Design the shaft of a gramophone's speed governor. Datum: the point on its axis nearest the spindle, s along the axis in mm.

It is driven at 13.5 times spindle speed, normally 1,053 rpm, by a 27-tooth brass gear on the spindle: normal module 1.25, pressure angle 14.5°, helix 23° right-handed, profile shift 0.4, teeth thinned by 0.1 mm for backlash and topped to 37.96 mm outside diameter, axes square and 21.53 mm apart. Two brass bushes with 2 mm blind bores carry the ends; the mouths are at s −20.5 and 83.7, the bottoms at −24.7 and 87.9. I want 0.4 mm of end play. A collar bored 5 is fixed from 16.5 to 25 by a set screw. A disc bored 5 slides between 53 and 82. Both go on from the far end.

The gear pushes along the shaft with up to 10 N. Friction here costs playing time. 20,000 a year, greased worm, oiled pivots.

27 teeth and a ratio of 13.5 call for a two-start worm. With a 23° lead angle it is easily driven by the gear. It is 7.8 mm across, 4.7 mm at the root, and runs from s −7 to 10.5. A 3.5 mm relief on each side, just under root size, lets the cutter run out.

The worm's mesh wastes the most torque, but the ends add to it, so the pivots are only 1.96 mm across. Each end has a chamfer of only 0.3 mm, which leaves a 1.36 mm face to take the thrust; 10 N on it is about 7 MPa. Brass bears more than that at rest, but under a turning face it should be no more than about 10 MPa. A 0.7 mm chamfer would leave a 0.56 mm face at about 41 MPa, and the loaded end would wear into its bush and add to the end play. The wider face costs only some 0.3 N mm more friction. The shaft is 112.2 mm long between bush bottoms 112.6 mm apart, which gives the 0.4 mm.

From s 14 to 83 it is 4.96 mm, so collar and disc slide on from the far end.

I turn it from C45, cut the worm, harden to about 52 HRC and grind the bearing diameters. A hard, smooth worm on brass wears slowly and wastes less torque.

The part in build123d (millimetres):

```python
"""Governor shaft."""

from math import acos, atan, cos, pi, radians, sin, tan
from build123d import *

GEAR = dict(module=1.25, teeth=27, helix=23, pressure_angle=14.5, shift=0.4, backlash=0.1, topped=1.1)
GOV_WORM = dict(wheel=GEAR, starts=2, d=7.8, root=4.7, play=0.2, start=-7, end=10.5)


def centres(w):
    """From a worm's axis to its wheel's."""
    g, angle = w["wheel"], radians(abs(w["wheel"]["helix"]))
    return round(g["module"] / 2 * (g["teeth"] / cos(angle) + w["starts"] / sin(angle)), 2)


PLAY = 0.04
GOV_D, GOV_BODY_D, PIVOT_D, GOV_RELIEF = 5, 6.3, 2, 3.5
GOV_S = (-24.5, -17.5, 83, 87.7)  # pivot, body, body, pivot


def rounded(corners):
    """A face from corners (x, y) or (x, y, radius)."""
    face = Face(Wire.make_polygon([c[:2] for c in corners]))
    for x, y, r in (c for c in corners if len(c) == 3):
        face = face.fillet_2d(r, [face.vertices().sort_by_distance((x, y, 0))[0]])
    return face if face.normal_at().Z > 0 else -face


def turned(profile, mode=Mode.ADD):
    """Revolves corners (radius, z) or (radius, z, rounding) about z."""
    revolve(Plane.XZ * rounded(profile), Axis.Z, mode=mode)


def transverse(g):
    """Pitch, pitch radius and pressure angle in the plane of a gear."""
    m = g["module"] / cos(radians(g["helix"]))
    return pi * m, m * g["teeth"] / 2, atan(tan(radians(g["pressure_angle"])) * m / g["module"])


def tooth(g):
    """A tooth's thickness on the pitch circle."""
    pitch, _, alpha = transverse(g)
    return pitch / 2 + 2 * g["shift"] * g["module"] * tan(alpha) - g["backlash"]


def involute(base, r):
    """The angle by which an involute of the base circle has turned at r."""
    angle = acos(min(base / r, 1))
    return tan(angle) - angle


def groove(w):
    """A worm's pitch, lead and base radius, and half its groove's width at a radius."""
    g = w["wheel"]
    pitch, r, _ = transverse(g)
    lead, middle = pitch * w["starts"], centres(w) - r
    base = middle * cos(atan(tan(radians(g["pressure_angle"])) / sin(radians(g["helix"]))))
    return pitch, lead, base, lambda q: (tooth(g) + w["play"]) / 2 + lead / 2 / pi * (involute(base, q) - involute(base, middle))


def worm(w, mesh):
    """A worm with a ridge on +x at z = mesh."""
    pitch, lead, _, half = groove(w)
    r0, r1, z = w["root"] / 2, w["d"] / 2 + 0.2, mesh + pitch / 2
    radii, wide = [r0 + (r1 - r0) * k / 7 for k in range(8)], half(r1)
    flanks = [Edge.make_spline([(q, 0, side * half(q)) for q in radii]) for side in (-1, 1)]
    section = Face(Wire([*flanks, *(Edge.make_line(flanks[0] @ end, flanks[1] @ end) for end in (0, 1))]))
    turn = Solid.sweep(section, Edge.make_helix(lead, lead, r0, lefthand=w["wheel"]["helix"] < 0), is_frenet=True)
    body = Pos(0, 0, w["start"]) * Rot(0, 0, 50) * Solid.make_cylinder(w["d"] / 2, w["end"] - w["start"])
    for at in (z + k * pitch for k in range(-12, 12)):
        if w["start"] - lead - wide < at < w["end"] + wide:
            body -= Pos(0, 0, at) * turn
    return body


def running(d):
    """The radius of a shaft that runs in a hole of d."""
    return (d - PLAY) / 2


def stepped(*steps, bore=0):
    """A turned outline from steps (radius, from z, to z) or (radius, from z, to z, chamfer at the start, chamfer at the end)."""
    corners = []
    for r, a, b, first, last in ((*s, 0, 0)[:5] for s in steps):
        corners += [(r - first, a), (r, a + first)][not first:] + [(r, b - last), (r - last, b)][not last:]
    return [(bore / 2, steps[0][1]), *corners, (bore / 2, steps[-1][2])]


GOV_NECK = (running(GOV_WORM["root"]), GOV_WORM["start"] - GOV_RELIEF, GOV_WORM["end"] + GOV_RELIEF)
# The pivots' chamfers are small, to leave a face for the thrust
GOV_SHAFT = stepped((running(PIVOT_D), *GOV_S[:2], 0.3, 0), (GOV_BODY_D / 2, GOV_S[1], GOV_NECK[1]), GOV_NECK, (running(GOV_D), GOV_NECK[2], GOV_S[2]), (running(PIVOT_D), *GOV_S[2:], 0, 0.3))

with BuildPart() as shaft:
    turned(GOV_SHAFT)
    add(worm(GOV_WORM, 0), rotation=(0, 0, -90))

result = shaft.part
```
